An aluminium beam with precision rails has to sit straight on a welded steel tube. Design the seat between them, one on each side, 300 a year.

Datum: the tube's middle plane, its top face and its front end. The tube is 100 mm wide with 8 mm corner radii, and 2068 mm long. The beam is 150 mm wide and runs past both ends of the tube. Its underside has slots for M8 nuts at 62 mm either side of the middle. The pedestal under the tube leaves holes for a screwdriver bit below those slots, at 1022 and 1347 mm from the front.

The seat must end up parallel to the pedestal's sole, although the frame warps in welding. With the robot's arm out, the beam pulls up on one side with 2 kN, shared by the two nearest screws.

The slots lie outside the tube, so the seat has to overhang it. A flat bar 45 mm wide does this: it starts 30 mm from the middle, on the tube's flat top, and ends flush with the beam's side at 75 mm. The M8 screws then pass up beside the tube.

The bar is S235, sawn from 10 mm stock, welded on, and only then milled to 8 mm, which takes out the warp. A screw pulling 1 kN acts 20 mm from where the flat of the tube ends; if 50 mm of strip carries it, the stress is 20 000 / 533 = 38 N/mm².

The two bit holes are 325 mm apart, so I keep that pitch for seven screws over a length of 2090 mm. The holes are symmetrical end to end, so one piece serves both sides, turned round.

The part in CadQuery (millimetres):

```python
"""Seat strip. Lies along y with its holes on x = 0; the other one is turned end for end.
The origin is the middle hole's, on the tube's top face, 62 mm from the tube's middle plane and 1022 mm behind its front end,
so the strip starts 23 mm ahead of the tube and ends 1 mm short of its rear end."""

import cadquery as cq

CLEAR = {3: 3.4, 4: 4.5, 5: 5.5, 6: 6.6, 8: 9}
SEAT_W = 45
SEAT_T = 8
SEAT_L = 2090
SEAT_X = 62
BEAM_W = 150

strip = (
    cq.Workplane("XY", origin=(BEAM_W / 2 - SEAT_X - SEAT_W, 0, 0))
    .box(SEAT_W, SEAT_L, SEAT_T, centered=(False, True, False))
    .faces(">Z")
    .workplane(origin=(0, 0, 0))
    .rarray(1, 325, 1, 7)
    .hole(CLEAR[8])
)

result = strip
```
